Please design the front end shield of an 8.5 kW servo motor, 800 a year. It carries the motor on the customer's machine and holds the front bearing. Datum: flange face x = 0, shaft axis; x runs rearward.

- Machine: 180 j6 spigot, 4 high; four 14 mm holes on a 215 circle, M12 bolts put in from behind.
- Housing: 190 square, front face at x = 82, 180 H7 register 9 deep, M8 threads in line with the flange holes. One upper screw also holds a lifting lug 4 thick, 22 wide.
- Shaft 39.9; seal 40 x 62 x 7 from x = 9; circlip 50 across just before the bearing.
- Bearing 80 outside, x = 21 to 39. A cap behind it has a 3 mm nose and needs 0.3 mm of nip; six M5 screws reach it from the front on a 120 circle, each with a bonded seal 5.7 x 9 x 1 under its head.
- Winding head: x = 54 to 92, radius 51 to 80.

Loads: 2,370 N radially at the bearing, 105 N m, and the 51 kg motor hanging from the flange. IP65, up to 100 °C.

One casting joins flange, bearing hub and housing plate, so the spigot, bearing seat and rear register can be held concentric by turning. A356 keeps it light, and sand casting suits 800 a year. Four corner cores form the gaps between the 13.5 mm flange and the plate at x = 66. They leave 14.9 mm from bolt axis to neck.

The M8 screws go in through the 14 mm flange holes. The lug's seat is sunk 4 mm, so its screw grips like the others.

An 8 mm web carries the hub, stiffened by six pairs of ribs in the flange recess. A cap screw stands between each pair, its head below the flange face. Its hole leads into the motor, so the bonded seal under the head is needed for IP65; it lies on a spot face. Behind the web, six bosses support the cap. The hub ends at x = 41.7, which is 2.7 mm past the bearing, so the 3 mm nose is nipped by 0.3 mm.

The rear spigot is 179.98 mm, with a groove for a 2 mm O-ring. A notch in each flange edge takes a lever for removal.

The part in CadQuery (millimetres):

```python
"""Front shield, built about the z axis: the brief's x is z here, with the flange face at z = 0, and y is up."""

import math
import cadquery as cq

FRAME = 190
CORNER_CUT = 12.5
BOLT_CIRCLE = 215  # IEC 60072 FF215; the shield screws lie in line with its holes
DRAFT = 1.5
EDGE = 0.5
LEAD_IN = 1
CAST_R = 3
CLEAR = {3: 3.4, 5: 5.5, 6: 6.6, 8: 9}  # ISO 273 medium
FLANGE_T = 13.5
MOUNT_HOLE = 14
SPIGOT_D, SPIGOT_H = 180, 4  # IEC 60072 FF215, j6
NECK_FLAT = 72
PLATE_X = 66
HOUSING_X = 82
RECESS_D, RECESS_FLOOR = 170, 10
HUB_D, HUB_FACE = 68, 2.5
HUB_STEP_D, HUB_STEP = 84, 7
HUB_BORE = 41
RIB_PAIRS, RIB_SPREAD, RIB_TOP, RIB_T, RIB_DRAFT, RIB_FOOT_R = 6, 10, 3.5, 3.5, 5, 2
NOTCH_W, NOTCH_IN, NOTCH_DEEP, NOTCH_OFF, NOTCH_R = 14, 4, 3.5, 33, 3
CAP_CIRCLE, CAP_SPOT = 120, 11
SPOT_DEEP = 0.5
WEB_BACK = 18
CAVITY_D = 169
FRONT_HUB_D = 98
CAP_BOSS_W = 14
SEAL_X, SEAL_RELIEF_D, SEAL_BORE_END = 9, 72, 16.5
REGISTER_D, REGISTER_L, REGISTER_PLAY = 180, 8, 0.02  # the shields' spigots in the housing, H7/h6
ORING_GROOVE_D = 176.8
ORING_GROOVE_W = 2.65
ORING_AT = 4
LUG_T = 4
LUG_SEAT_FROM, LUG_SEAT_R = 64.5, 3
FRONT_BEARING, FRONT_BEARING_X = (40, 80, 18, 52.6), 21  # 6208
SEAL_D = 62
CAP_NOSE = 3
CAP_NIP = 0.3  # the cap springs so far to seat on the hub: 0.09 to 0.39 over all limits, which clamps the ring with 3 to 13 kN
CAP_X = FRONT_BEARING_X + FRONT_BEARING[2]
FRONT_HUB_END = CAP_X + CAP_NOSE - CAP_NIP


def lean(height, degrees=DRAFT):
    """How far a drafted wall leans over that height."""
    return height * math.tan(math.radians(degrees))


def half_section(points, rounds=None):
    """A section to revolve about z, from (radius, z) corners; rounds go by the corner's number."""
    section = cq.Sketch().polygon([*points, points[0]])
    for i, size in (rounds or {}).items():
        corner = cq.selectors.NearestToPointSelector((*points[i], 0))
        section = section.vertices(corner).fillet(size).reset()
    return cq.Workplane("XZ").placeSketch(section)


def revolved(points, rounds=None):
    return half_section(points, rounds).revolve(360, (0, 0, 0), (0, 1, 0))


def register(face):
    """The outside of a shield's spigot with its O-ring groove, from the joint face to the spigot's end."""
    r, groove = (REGISTER_D - REGISTER_PLAY) / 2, ORING_GROOVE_D / 2
    near, far = ORING_AT - ORING_GROOVE_W / 2, ORING_AT + ORING_GROOVE_W / 2
    corners = [(r, 0), (r, near), (groove, near), (groove, far), (r, far), (r, REGISTER_L - EDGE), (r - EDGE, REGISTER_L)]
    return [(radius, face + z) for radius, z in corners]


def flange_recess():
    """The room in the flange face, round the stepped hub."""
    outer, hub, step = RECESS_D / 2, HUB_D / 2, HUB_STEP_D / 2
    top = -2 * SPIGOT_H
    return revolved([(hub - lean(HUB_FACE - top, RIB_DRAFT), top), (hub + lean(HUB_STEP - HUB_FACE, RIB_DRAFT), HUB_STEP),
                     (step, HUB_STEP), (step + lean(RECESS_FLOOR - HUB_STEP, RIB_DRAFT), RECESS_FLOOR),
                     (outer - lean(RECESS_FLOOR + SPIGOT_H), RECESS_FLOOR), (outer + lean(SPIGOT_H), top)],
                    rounds={1: 1.5, 2: 1, 3: 1.5, 4: 2})


def flange_ribs():
    """Six pairs of radial ribs, round on top; a cap screw stands between each pair."""
    base = RECESS_FLOOR + EDGE / 2
    foot = RIB_T / 2 + lean(base - RIB_TOP, RIB_DRAFT)
    wide = foot + RIB_FOOT_R
    rib = (
        cq.Workplane("YZ", origin=(HUB_D / 2 - 2, 0, 0))
        .polyline([(-RIB_T / 2, RIB_TOP), (RIB_T / 2, RIB_TOP), (foot, base), (wide, base),
                   (wide, base + 1), (-wide, base + 1), (-wide, base), (-foot, base)])
        .close()
        .extrude((RECESS_D - HUB_D) / 2 + 4)
        .edges(cq.selectors.BoxSelector((0, -foot - 0.5, base - 0.5), (FRAME, foot + 0.5, base + 0.5)))
        .fillet(RIB_FOOT_R)
        .edges("|X and <Z")
        .fillet(1)
    )
    return [rib.rotate((0, 0, 0), (0, 0, 1), 360 / RIB_PAIRS * i + side * RIB_SPREAD) for i in range(RIB_PAIRS) for side in (-1, 1)]


def front_cavity(top):
    """The room for the front winding head, round the bearing hub."""
    wall = lambda z: CAVITY_D / 2 - lean(HOUSING_X + REGISTER_L - z)
    hub = lambda z: FRONT_HUB_D / 2 + lean(FRONT_HUB_END - z)
    return revolved([(hub(top), top), (hub(WEB_BACK), WEB_BACK), (wall(WEB_BACK), WEB_BACK), (wall(top), top)], rounds={1: CAST_R, 2: CAST_R})


def cap_bosses(top):
    """Six ribs from the bearing hub out to the cap screws."""
    return (
        cq.Workplane("XY", origin=(0, 0, WEB_BACK - 1))
        .polarArray(CAP_CIRCLE / 2 - CAP_BOSS_W / 2, 0, 360, RIB_PAIRS)
        .slot2D(2 * CAP_BOSS_W, CAP_BOSS_W)
        .extrude(top - WEB_BACK + 1, taper=DRAFT)
    )


def neck_gaps():
    """The four corner gaps between flange and plate, which give room for the bolts and keys."""
    face = (FRAME + NECK_FLAT) / 2 / math.sqrt(2)
    gap = (
        cq.Workplane("XY", origin=(face, 0, (FLANGE_T + PLATE_X) / 2))
        .box(FRAME / 2, 2 * FRAME / 3, PLATE_X - FLANGE_T, centered=(False, True, True))
        .edges("|Y")
        .fillet(CAST_R)
    )
    return [gap.rotate((0, 0, 0), (0, 0, 1), 45 + 90 * i) for i in range(4)]


def front_bores():
    """From the hub's inner end to its face: bearing seat, room for the circlip, seal seat, shaft passage."""
    seat, relief, seal, passage = FRONT_BEARING[1] / 2, SEAL_RELIEF_D / 2, SEAL_D / 2, HUB_BORE / 2
    return [(seat + LEAD_IN, FRONT_HUB_END), (seat, FRONT_HUB_END - LEAD_IN), (seat, FRONT_BEARING_X), (relief, FRONT_BEARING_X),
            (relief, SEAL_BORE_END), (seal + EDGE, SEAL_BORE_END), (seal, SEAL_BORE_END - EDGE), (seal, SEAL_X), (passage, SEAL_X), (passage, HUB_FACE)]


def drills(circle, start, count, diameter, depth):
    """Equal round holes on a circle, from the flange face inwards."""
    return cq.Workplane("XY").polarArray(circle / 2, start, 360, count).circle(diameter / 2).extrude(depth)


end = HOUSING_X + REGISTER_L
shield = cq.Workplane("XY").box(FRAME, FRAME, HOUSING_X, centered=(True, True, False)).edges("|Z").chamfer(CORNER_CUT)
for gap in neck_gaps():
    shield = shield.cut(gap)
shield = shield.union(cq.Workplane("XY").circle(SPIGOT_D / 2).extrude(-SPIGOT_H).faces("<Z").edges().chamfer(EDGE))
shield = shield.union(revolved([(0, HOUSING_X), *register(HOUSING_X), (0, end)]))

# the ribbed recess and its hub
shield = shield.cut(flange_recess())
shield = shield.cut(cq.Workplane("XY", origin=(0, 0, HUB_FACE)).circle(HUB_STEP_D / 2).extrude(-end))
for rib in flange_ribs():
    shield = shield.union(rib)

# the inside
shield = shield.cut(front_cavity(end + 1))
shield = shield.union(cap_bosses(FRONT_HUB_END))
shield = shield.cut(cq.Workplane("XY", origin=(0, 0, FRONT_HUB_END)).circle(CAP_CIRCLE / 2).extrude(end))
shield = shield.cut(revolved([(0, FRONT_HUB_END), *front_bores(), (0, HUB_FACE)]))

# mounting holes, and behind them the holes and spot faces of the shield screws
shield = shield.cut(drills(BOLT_CIRCLE, 45, 4, MOUNT_HOLE, PLATE_X + SPOT_DEEP))
shield = shield.cut(drills(BOLT_CIRCLE, 45, 4, CLEAR[8], end))
shield = shield.cut(drills(CAP_CIRCLE, 0, RIB_PAIRS, CAP_SPOT, RECESS_FLOOR + SPOT_DEEP))
shield = shield.cut(drills(CAP_CIRCLE, 0, RIB_PAIRS, CLEAR[5], FRONT_HUB_END))

# a lever notch in each edge of the flange
notch = (
    cq.Workplane("XY", origin=(FRAME / 2 - NOTCH_IN, -NOTCH_OFF, 0))
    .box(NOTCH_W, NOTCH_W, NOTCH_DEEP, centered=(False, True, False))
    .edges("|Z")
    .fillet(NOTCH_R)
)
for i in range(4):
    shield = shield.cut(notch.rotate((0, 0, 0), (0, 0, 1), 90 * i))

# the seat of the lifting lug
lug_seat = (
    cq.Workplane("XZ", origin=(0, LUG_SEAT_FROM, 0))
    .center(-FRAME / 2, PLATE_X + LUG_T - LUG_SEAT_R)
    .slot2D(FRAME - 2 * LUG_SEAT_FROM + 2 * LUG_SEAT_R, 2 * LUG_SEAT_R)
    .extrude(-FRAME / 2)
)
shield = shield.cut(lug_seat)

result = shield
```
